A cap nut is needed that drives a rubber insert into its cone, so that it grips and seals a 14 mm cable on a motor washed with hot jets and caustic. It screws onto an M26 × 1.5 male thread, which stands 2.5 to 9 mm above a round shoulder 35.5 mm across, and comes down to that shoulder. The insert's collar, 23.6 mm across, has to be pressed down to 13.5 mm above the shoulder, and its 20.4 mm neck reaches up to 16.3 mm. The fitter tightens it with a 30 mm spanner to 8 N m, water must run off it with the cable upward, and the yearly need is 1,000.

An ordinary hexagon ends in a ledge, and a ledge holds water. This nut is a round body, turned from 316, with six flats cut by a ball mill so that each runs out in a scoop of 4 mm radius that falls outward.

The skirt is 35.5 mm across, level with the shoulder it meets, and narrows to a 32.6 mm neck. Flats 30 mm apart on that neck are 12.8 mm wide, enough for 8 N m. The thinnest wall, between a flat and the thread's run-out, is 1.8 mm.

Inside, the thread is 10 mm long and followed by a 3.5 mm relief, up to the face at 13.5 mm that presses on the collar. The 20.4 mm hole fits the insert's neck, so rubber closes the top. The crown rises 1.3 mm toward the hole and sheds water, and the outside is polished. Its rim ends 16.3 mm above the shoulder, level with the insert's neck, because a rim only 0.3 mm higher would hold a ring of water there.

The part in build123d (millimetres):

```python
"""Gland nut. Its six flats run out in scoops, so that no ledge holds water. z = 7 lies on the shoulder that it comes down to, and +z points up the cable."""

from build123d import *

RELIEF_OVER = 0.2  # from the thread's major radius out to the relief's
THREAD_RELIEF = 3.5
GLAND_BODY_H = 7
NUT_D, NUT_SKIRT_H, NUT_NECK_D, NUT_NECK_H, NUT_CROWN_H, GLAND_H, NUT_ROUND = 35.5, 10.5, 32.6, 14, 22, 23.3, 2  # the rim, at GLAND_H, is level with the insert's neck
NUT_HOLE, NUT_FLATS, NUT_FLAT_H, NUT_SCOOP_R = 20.4, 30, 17.5, 4
NUT_THREAD = 26
NUT_SHOULDER_H = 20.5
NUT_OUTSIDE = [
    (NUT_HOLE / 2, GLAND_H), (NUT_NECK_D / 2, NUT_CROWN_H, NUT_ROUND), (NUT_NECK_D / 2, NUT_NECK_H, 3), (NUT_D / 2, NUT_SKIRT_H, 3), (NUT_D / 2, GLAND_BODY_H)]
NUT_RELIEF_H = NUT_SHOULDER_H - THREAD_RELIEF
NUT_INSIDE = [
    (NUT_THREAD / 2, GLAND_BODY_H), (NUT_THREAD / 2, NUT_RELIEF_H), (NUT_THREAD / 2 + RELIEF_OVER, NUT_RELIEF_H), (NUT_THREAD / 2 + RELIEF_OVER, NUT_SHOULDER_H),
    (NUT_HOLE / 2, NUT_SHOULDER_H)]


def outline(corners, plane=Plane.XY):
    """A sketch through the corners, rounded where a corner has a radius."""
    with BuildSketch(plane) as sketch:
        with BuildLine():
            Polyline(*[corner[:2] for corner in corners], close=True)
        make_face()
        for x, y, radius in [corner for corner in corners if len(corner) == 3]:
            fillet(sketch.vertices().sort_by_distance((x, y, 0))[0], radius)
    return sketch.sketch


def half_section(corners):
    return outline(corners, Plane.XZ)


flat, scoop = NUT_FLATS / 2, NUT_SCOOP_R
cutter = outline([(flat, GLAND_H + 1), (flat, NUT_FLAT_H - scoop, scoop), (flat + 2 * scoop, NUT_FLAT_H - scoop), (flat + 2 * scoop, GLAND_H + 1)], Plane.YZ)
with BuildPart() as nut:
    revolve(half_section([*NUT_OUTSIDE, *NUT_INSIDE]), Axis.Z)
    for angle in range(0, 360, 60):
        extrude(Rot(Z=angle) * cutter, flat, both=True, mode=Mode.SUBTRACT)

result = nut.part
```
